Along the front and back of an arched trunk lid runs a rail that protects the edge and gives it a level top. The lid's wood has a radius of 2,677 mm across the trunk, with 0.5 mm of canvas on it. Over the canvas, two iron bands 52 mm wide and 0.4 mm thick run across under the rail, 139 mm to each side of its middle. From the crown line, the rail's outer side lies 253.7 mm out and its top must be level, 2 mm above the crown. The rail is 56 mm wide and its ends are 813.4 mm apart. A sheet steel sleeve with a 1 mm inside radius folds over the inner 23.5 mm of each end, and a corner cap sits over the outer part. A folded steel binding with a 1 mm inside radius wraps its outer upper edge. A case that leans over can press on it with 500 N. It meets rain and hard knocks. Each trunk takes two, and 200 trunks are built yearly.

Because the lid falls away under a level top, the rail has to be a wedge. At its centre line, 225.7 mm from the crown, the arc slopes by asin(225.7/2,677) = 4.8 degrees. The underside is bevelled to that angle, which makes the rail 8.3 mm thick on the inner side and 13.0 mm on the outer.

I choose oak for the knocks, stained and varnished for the rain, with the grain along the 813.4 mm length. The rail rests on the two iron bands, where 500 N is only 500 / (52 x 56) = 0.17 MPa. Elsewhere the canvas lies 0.4 mm below it, so a load bends the rail until the lid bears it. Taken as 10.6 mm thick, with a modulus of 11,000 MPa, it gives that 0.4 mm under 500 N at 53 mm past a band. The stress at the band's edge is then 500 x 53 / (56 x 10.6² / 6) = 25 MPa, and oak breaks at about 90 MPa.

Both long upper edges have a 1 mm chamfer, which clears the bend of the binding. The section is constant, so the strip is bevelled once and sawn to length. The upper edge of each sawn end then gets a 1 mm chamfer too, because a square one would stand 0.4 mm into the bend of the sleeve.

The model, in CadQuery:

```python
"""Edge slat. Bevelled underneath, so that its top is level on the arch.

The origin is the middle of the level top, 225.7 out from the lid's crown line and 2 above it. +Y points outward.
"""

from math import asin, cos, tan
import cadquery as cq

LENGTH, DEPTH = 810, 504
TOP = 570
ARCH, EDGE_TOP = 12, 584  # rise of the lid's crown, and top of the slats at its edges
OVERHANG = 1.2  # the lid is so much larger than the trunk's body all round
CANVAS = 0.5
ARCH_R = ((DEPTH / 2 + OVERHANG) ** 2 + ARCH**2) / (2 * ARCH)
ARCH_Z, LID_OUT = TOP + ARCH - ARCH_R, OVERHANG + CANVAS
IRON = 0.4
SKIN = CANVAS + IRON  # the slat lies so far out from the lid's wood
SLAT_W = 56
RUNNER_Y = DEPTH / 2 + CANVAS - SLAT_W / 2
EDGE_SLAT_Y = RUNNER_Y + OVERHANG

half, lean = SLAT_W / 2, asin(EDGE_SLAT_Y / ARCH_R)
thick, bevel = EDGE_TOP - ARCH_Z - (ARCH_R + SKIN) * cos(lean), half * tan(lean)
bar = (
    cq.Workplane("YZ")
    .polyline([(-half, 0), (-half, bevel - thick), (half, -bevel - thick), (half, 0)])
    .close()
    .extrude(LENGTH / 2 + LID_OUT, both=True)
    .faces(">Z")
    .edges()  # those of the sawn ends too, to clear the bend of the sleeves
    .chamfer(1)
)

result = bar
```
